The last wheel of a water-driven gear train turns a valve sleeve in a pool cleaner about once a minute. Heights are from the wheel's underside, which rests on a fixed rim of 45 to 48.8 mm diameter.

- Pin: 4 mm, on the axis.
- Driving pinion: module 1, 11 teeth, profile shift +0.35, 32 mm off the axis, from -0.5 to +6 mm. The stage must give 53:11.
- Next gear on the same pin: starts at +5.5 mm.
- Sleeve below: top at -0.6 mm, bore 39 mm, with twelve round bumps inside, evenly spaced and 3 mm wide. Their tips stand at 18.4 mm radius, from -9 to about -5 mm.
- The sleeve needs about 0.1 N m. If grit jams it, the drive must give way well before the teeth break, and recover by itself.
- All the water, 1.1 L/s, passes down through the wheel to a 14 mm nozzle.

150,000 a year, running in chlorinated water.

Gear, coupling and overload clutch are one piece, which needs a springy plastic that also runs wet on steel: acetal, injection moulded.

- **Teeth:** 53, module 1, 4.5 mm wide, with a shift of -0.35 to match the pinion at 32 mm.
- **Clutch:** four fingers, 9 mm long, 7.2 mm wide and about 2 mm thick, hang into the sleeve and stand between its bumps. They overlap these by 0.5 mm, so slipping bends them by that much, a strain of about 2%. I estimate that they slip at 0.6 N m, to be tested. This puts 0.6 N m / 26.5 mm = 23 N on a tooth, or about 17 MPa at its root.
- **Water:** four openings between narrow spokes give about 900 mm², six times the nozzle's area.
- **Hub:** it runs from the fingers' tips to +5.3 mm, which steadies the wheel on its pin and leaves the next gear 0.2 mm.
- **Gate:** in the hub's lower end, which bears on nothing.

The model, in CadQuery:

```python
"""Valve wheel. Its underside, from which the heights are given, lies at z = 137 here."""

import math
import cadquery as cq

LEAST_DRAFT = 0.55
MODULE = 1
WHEEL_TEETH = 53
SHIFT = 0.35
BACKLASH = 0.25
GEAR_Z = 136.5
GEAR_STEP = 6
WHEEL_H = 4.5
GEAR_PIN = 4
VALVE_R = 22
VALVE_TOP = 137
FINGER_R = 18.9
FINGER_T = 2
FINGER_Z = 128


def tan(degrees):
    return math.tan(math.radians(degrees))


def at_z(z):
    return cq.Workplane("XY", origin=(0, 0, z))


def turned(points):
    """A solid of revolution from (radius, place along the axis)."""
    return cq.Workplane("XZ").polyline(points).close().revolve(360, (0, 0), (0, 1))


def waisted(radius, start, waist, end):
    """A through hole left by two core pins that meet at its waist."""
    flare = tan(LEAST_DRAFT)
    return turned([(0, start), (radius + (waist - start) * flare, start), (radius, waist), (radius + (end - waist) * flare, end), (0, end)])


def gear_outline(teeth, shift, z):
    """Involute teeth. A pinion has a tooth on +Y, a wheel a gap."""
    pitch_r, pressure = MODULE * teeth / 2, math.radians(20)
    base, tip, root = pitch_r * math.cos(pressure), pitch_r + MODULE * (0.95 + shift), pitch_r - MODULE * (1.25 - shift)
    start = max(base, root)

    def half_angle(r):
        roll = math.acos(min(base / r, 1))
        return (math.pi / 2 + 2 * shift * math.tan(pressure) - BACKLASH / MODULE / 2) / teeth + math.tan(pressure) - pressure - math.tan(roll) + roll

    def point(r, angle):
        return (r * math.cos(angle), r * math.sin(angle))

    pitch = 2 * math.pi / teeth
    radii = (start, (start + tip) / 2, tip)
    first = math.pi / 2 + 0.5 * (shift < 0) * pitch
    wire = at_z(z).moveTo(*point(start, first - half_angle(start)))
    for k in range(teeth):
        middle = first + k * pitch
        up, down = ([point(r, middle + way * half_angle(r)) for r in radii] for way in (-1, 1))
        wire = (
            wire.threePointArc(up[1], up[2])
            .lineTo(*down[2])
            .threePointArc(down[1], down[0])
            .lineTo(*point(root, middle + half_angle(start)))
            .lineTo(*point(root, middle + pitch - half_angle(start)))
            .lineTo(*point(start, middle + pitch - half_angle(start)))
        )
    return wire.close()


GEAR_BORE = GEAR_PIN / 2 + 0.1
VALVE_HUB_Z, VALVE_HUB_TOP = FINGER_Z, GEAR_Z + GEAR_STEP - 0.2


def valve_finger():
    """One of the four fingers by which the wheel drives the sleeve."""
    def section(z, g):
        radius, inner, half = FINGER_R + g, FINGER_R - FINGER_T - 0.1 - g, 3.6 + g
        corner = math.sqrt(radius**2 - half**2)
        return (
            at_z(z)
            .moveTo(inner, -half)
            .lineTo(corner, -half)
            .threePointArc((radius, 0), (corner, half))
            .lineTo(inner, half)
            .close()
            .val()
        )

    sections = [section(FINGER_Z, 0), section(VALVE_TOP, (VALVE_TOP - FINGER_Z) * tan(LEAST_DRAFT))]
    return cq.Workplane(obj=cq.Solid.makeLoft(sections, True))


def valve_gaps():
    """The water's way between the spokes of the valve's wheel."""
    ring = at_z(VALVE_TOP - 1).circle(VALVE_R - 2.6).circle(4.6).extrude(7)
    spokes = at_z(VALVE_TOP - 2).rect(60, 2.2).extrude(9).union(at_z(VALVE_TOP - 2).rect(2.2, 60).extrude(9))
    inner, outer = FINGER_R - 3, 30
    pads = at_z(VALVE_TOP - 2).polarArray((inner + outer) / 2, 0, 360, 4).rect(outer - inner, 8.4).extrude(9)
    return ring.cut(spokes).cut(pads)


def make_valve_wheel():
    """The train's last wheel. Its fingers stand between the sleeve's bumps: they turn it with 0.1 N m, and spring past at 0.6 if it jams, about a quarter of what the teeth bear."""
    wheel = gear_outline(WHEEL_TEETH, -SHIFT, VALVE_TOP).extrude(WHEEL_H)
    wheel = wheel.cut(turned([(22.8, VALVE_TOP + 2.2), (23, VALVE_TOP + 5), (FINGER_R - 3.6, VALVE_TOP + 5), (FINGER_R - 3.4, VALVE_TOP + 2.2)]))
    wheel = wheel.cut(valve_gaps())
    finger = valve_finger()
    for k in range(4):
        wheel = wheel.union(finger.rotate((0, 0, 0), (0, 0, 1), k * 90))
    wheel = wheel.union(turned([(0, VALVE_HUB_Z), (4, VALVE_HUB_Z), (4.3, VALVE_TOP + 0.5), (3.9, VALVE_HUB_TOP), (0, VALVE_HUB_TOP)]))
    return wheel.cut(waisted(GEAR_BORE, VALVE_HUB_Z - 1, VALVE_TOP, GEAR_Z + GEAR_STEP + 1))


result = make_valve_wheel()
```
